The drone's two leg hoops, one behind the other, can turn in their seats when the skids drag on landing. Design a bar that locks them to each other, one on each side of the aircraft.

From the bar's middle, the hoops' centres lie 62.9 mm to the front and rear. There each is a 16 mm aluminium tube with a 0.9 mm wall, cross-drilled 7 mm through both walls in line with the bar. The belly's skin is about 10 mm above the bar's axis, and the hoops spring up 4.5 mm in a hard landing.

Take 50 N of drag along the skids, 328 mm below the hoops' tops, shared by the four joints. There must be no free play, and the bar must not be able to work its way out. The hoops can be slid on from the ends during assembly. It lives outdoors, in wet grass and grit. We need 200 a year.

The drag makes 50 × 0.328 = 16.4 N m, or 4.1 N m at each of four joints. I let the bar's own ends be the cross pins: 6.9 mm thick, through both walls of the tube, and bonded to take up the last 0.1 mm. With a 4 mm bore the pin's section modulus is 28.6 mm³, so it sees about 145 MPa. In 7075-T6 that is less than a third of yield.

Between the hoops the bar is 8 mm thick. The step makes a shoulder at each end, 109.4 mm apart, which leaves 0.2 mm to each tube. Once the second hoop is on, the bar is captive even if the glue lets go. At 8 mm it also keeps a little over 1 mm from the skin when the hoops spring up.

It is turned from tube, one end in each chucking, to 143 mm overall. The tips have 0.5 mm lead-ins to find the holes, and the bar is anodised against the wet.

The model, in FreeCAD:

```python
"""Leg brace. Each end is a cross pin through a hoop; the shoulders keep it captive between the two.

The bar is drawn along z, which runs front to rear on the aircraft; its middle is at the origin."""

import math
import FreeCAD as App
import Part
from FreeCAD import Vector

GLUE_LINE = 0.2  # between each shoulder and its hoop
LEG_D = 16
LEG_Y = 62
LEG_LEAN = 4.5
LEG_KNEE = 80
KNEE_R = 130
BRACE_X, BRACE_D, BRACE_BORE, BRACE_L, BRACE_HOLE = 134, 8, 4, 143, 7  # it stays clear of the skin as the knees spring up
BRACE_DROP = KNEE_R - math.sqrt(KNEE_R**2 - (BRACE_X - LEG_KNEE) ** 2)
BRACE_Y = LEG_Y + BRACE_DROP * math.sin(math.radians(LEG_LEAN))
BRACE_PIN, BRACE_SPAN = BRACE_HOLE - 0.1, 2 * (BRACE_Y - LEG_D / 2 - GLUE_LINE)  # its two ends, and the length between their shoulders
EDGE_BREAK = 0.5

brace = Part.makeCylinder(BRACE_PIN / 2, BRACE_L, Vector(0, 0, -BRACE_L / 2))
brace = brace.makeChamfer(EDGE_BREAK, [e for e in brace.Edges if isinstance(e.Curve, Part.Circle)])
brace = brace.fuse(Part.makeCylinder(BRACE_D / 2, BRACE_SPAN, Vector(0, 0, -BRACE_SPAN / 2)))
brace = brace.cut(Part.makeCylinder(BRACE_BORE / 2, BRACE_L + 2, Vector(0, 0, -BRACE_L / 2 - 1)))

result = brace.removeSplitter()
Part.show(result)
```
